A cable duct runs under the plated part of a cargo carrier's bed. Mechanics reach it through an opening in the bed plate, which needs a removable lid. All positions are from the centre of the opening.

- Opening: 108 × 60 mm, corner radius 8. Behind it, the plate ends 47 mm from the centre.
- Fixings: four M4 button-head screws at ±66 and ±38, into nuts already in the plate. Heads are 7.6 across and 2.2 high.
- Cargo slides past 4.45 mm above the plate's top. It rests on rods, so the lid carries no cargo, but boots and dropped tools land on it.
- Rain, mud and stones; the cable below has its own sheath.
- Removed by hand with one key.
- Quantity: 2,000 a year.

Headroom sets the thickness. With 4.45 mm free and 2.2 taken by the screw heads, the lid can be at most 2.25 mm thick. I take 1.9 mm S235 sheet, which leaves 0.35 mm under sliding cargo. A folded or domed lid would stand in the way.

The outline is 152 × 96 mm. It laps the opening by 22 mm at the ends and 18 mm at the sides, so a boot's load goes into the plate all round and the screws sit on solid metal. At the rear the lid reaches 48 mm and the plate only 47, so the lid overhangs by 1 mm and bears on 17 mm there, which is still ample. The corners have a 12 mm radius, so no sharp point catches a strap.

The four holes are 4.5 mm, enough play for the nuts' positions. It is a flat laser-cut blank, tumbled and powder coated.

The model, in build123d:

```python
"""Bed cover."""

from build123d import *

SKIN = 1.9
CLEAR = {3: 3.4, 4: 4.5, 5: 5.5, 6: 7, 8: 9, 10: 11}
LEFT, RIGHT = SIDES = (1, -1)
BED_COVER, BED_COVER_SCREWS = (152, 96), (66, 38)


def corners(a, b):
    return [(i * a, k * b) for i in SIDES for k in SIDES]


with BuildPart() as cover:
    with BuildSketch():
        RectangleRounded(*BED_COVER, 12)
        with Locations(*corners(*BED_COVER_SCREWS)):
            Circle(CLEAR[4] / 2, mode=Mode.SUBTRACT)
    extrude(amount=SKIN)

result = cover.part
```
